A belt drive and a rotating nut hang under a robot's forearm and need a cover against fingers and dust. Depths are below the forearm's flat underside, distances from the elbow's axis. A pulley at 130, 26 to one side, reaches 13 deep. A wheel at 200 with its belt is 61 across and 12 deep. At 275 the nut's flange is 72 across, its ring 56 across to 22 deep, and its 40 mm sleeve turns down to 47, where a 38 mm collar must come up against it. Three M3 screws go into pads 2 deep: at 114 on the centre line, and at 232, 35 to each side. When the arm folds, its inner link passes 20 below anything nearer than 190. The cover shows, so it should look finished. 25 a year.

The link leaves only 7 mm under the pulley, while the nut needs far more depth, so the cover is stepped. It is a flat tray 17.5 deep near the elbow, which clears the link by 2.5 and the pulley by the same. From 196 on it drops to 29, and a short cone round the nut goes down to 49. The floor there has a 42 mm hole, so the collar reaches the sleeve.

The walls are 2 mm, and the whole is 215 long and 92 wide with a round nose. Such a shape would need a mould, and 25 a year can't pay for one. Bent sheet couldn't follow the cone. So it is printed in PA12 powder, then filled and painted, which hides the grain.

Three 10 mm pillars inside stand on the pads and take the screws. The heads are sunk deep in them, so nothing projects toward the link. The two screw wells at 232 come near the step's sloping sides, so the step's floor reaches 40 to each side of the centre line, which leaves 1.75 mm of wall beside them. A floor that began at 38 would leave only 0.1 mm there, which wouldn't print whole. The sides have two shallow flutes.

The part in CadQuery (millimetres):

```python
"""Belt cover, as it hangs: the elbow's axis is at x = y = 0, and the forearm's flat underside at z = 6."""

import cadquery as cq

BOTH = (-1, 1)
CLEAR = {3: 3.4, 4: 4.5, 5: 5.5, 6: 6.6, 8: 9, 10: 11}
SINK = {3: 6.5, 4: 8, 5: 10, 6: 11}  # counterbores for cap screws


def pair(x, y, centre=(0, 0)):
    return [(centre[0] + s * x, centre[1] + s * y) for s in BOTH]


FORE_REACH = 275
FLOOR = (6, 13)
UNDER_PAD = 4
BELT_COVER_X, BELT_COVER_HALF, BELT_COVER_Z, BELT_COVER_WALL = 104, 45, (-11.5, -23, -43), 2
BELT_COVER_SCREW_AT, BELT_COVER_FLUTE, BELT_COVER_FLUTES = [(114, 0), *pair(0, 35, (232, 0))], 14, pair(0, 48, (156, 0))
QUILL_AT = (FORE_REACH, 0)
NUT_SLEEVE = 40


def rod(d, z0, z1, at=((0, 0),)):
    return cq.Workplane("XY", origin=(0, 0, z0)).pushPoints(at).circle(d / 2).extrude(z1 - z0)


def counterbore(body, at, z, m, grip, above):
    """Screw holes from below: the heads sit at z, with grip over them and room for the driver under them."""
    return body.cut(rod(CLEAR[m], z, z + grip, at)).cut(rod(SINK[m], z - above, z, at))


def belt_cover_body(wall=0):
    """The cover's outside, or with wall the room in it: a flat tray under the belt, stepping down round the nut."""
    def plan(start, half, nose, z):
        r = nose - wall
        corners = [(start + wall, half - wall), (start + wall, wall - half), (FORE_REACH + r, -r), (FORE_REACH + r, r)]
        return (
            cq.Sketch()
            .polygon([*corners, corners[0]])
            .vertices("<X").fillet(12 - wall)
            .reset()
            .vertices(">X").fillet(r - 3)
            .reset()
            .moved(cq.Location((0, 0, z)))
        )

    def between(top, bottom):
        return cq.Workplane("XY").placeSketch(top, bottom).loft(ruled=True)

    tray, step, nose = (z + wall for z in BELT_COVER_Z)
    body = between(
        plan(BELT_COVER_X, BELT_COVER_HALF + 1, 44, FLOOR[0]),
        plan(BELT_COVER_X + 1, BELT_COVER_HALF, 43, tray),
    )
    body = body.cut(rod(BELT_COVER_FLUTE + 2 * wall, tray, FLOOR[0], BELT_COVER_FLUTES))
    body = body.union(between(plan(196, 41, 42, tray), plan(212, 40, 40, step)))  # wide enough for a wall beside the screw wells
    cone = cq.Solid.makeCone(28 - wall, 30 - wall, step - nose, cq.Vector(*QUILL_AT, nose), cq.Vector(0, 0, 1))
    return body.union(cq.Workplane(obj=cone))


piece = belt_cover_body().cut(belt_cover_body(BELT_COVER_WALL))
wells = rod(10, BELT_COVER_Z[1], UNDER_PAD, BELT_COVER_SCREW_AT).intersect(belt_cover_body(BELT_COVER_WALL / 2))
piece = piece.union(wells)
piece = counterbore(piece, BELT_COVER_SCREW_AT, UNDER_PAD - 5, 3, 5, 30)
piece = piece.cut(rod(NUT_SLEEVE + 2, BELT_COVER_Z[2], BELT_COVER_Z[1], [QUILL_AT]))

result = piece
```
